On each arm of a bare-wood toy robot a 2.3 mm screw, 10 mm long under its 4 mm head, passes through a 3 mm plastic lever and cuts its thread in the 3 mm plywood arm behind. The customer wants a bright spot of colour under that head, and the screw's tip must not come more than 1 mm out at the back of the arm. It carries only the screw's clamping force, indoors. Families put it on by hand, either way round, and 40,000 are needed a year.

The screw fixes the height: 10 mm less 3 for the lever, 3 for the arm and 1 for the tip leaves 3 mm. The sheet then has full thread, with only the screw's lead behind it.

A plain ring moulded in green PP needs no paint, and the colour can't chip off. It is 7 mm across, so a band of colour 1.5 mm wide shows round the 4 mm head. The 2.4 mm bore slips over the screw and lets it clamp freely.

One degree of draft on the outside lets the ring leave the mould, and takes only 0.1 mm off the diameter at the far end. That end has a 0.5 mm rounded edge. The flat end has a 0.3 mm chamfer in the bore. Both faces are flat, so it works either way round.

The part in CadQuery (millimetres):

```python
"""Spacer."""

from math import radians, tan
import cadquery as cq

CLEAR = 2.4
LEAD_IN = 0.3
DRAFT = 1
SPACER_D, SPACER_H = 7, 3

d = SPACER_D
height = SPACER_H
bore = CLEAR
edge = 0.5

top_r = d / 2 - height * tan(radians(DRAFT))

result = (
    cq.Workplane("XZ")
    .polyline(
        [
            (bore / 2 + LEAD_IN, 0),
            (d / 2, 0),
            (top_r, height),
            (bore / 2, height),
            (bore / 2, LEAD_IN),
        ]
    )
    .close()
    .revolve(360, (0, 0, 0), (0, 1, 0))
    .faces(">Z")
    .edges(cq.selectors.RadiusNthSelector(-1))
    .fillet(edge)
)
```
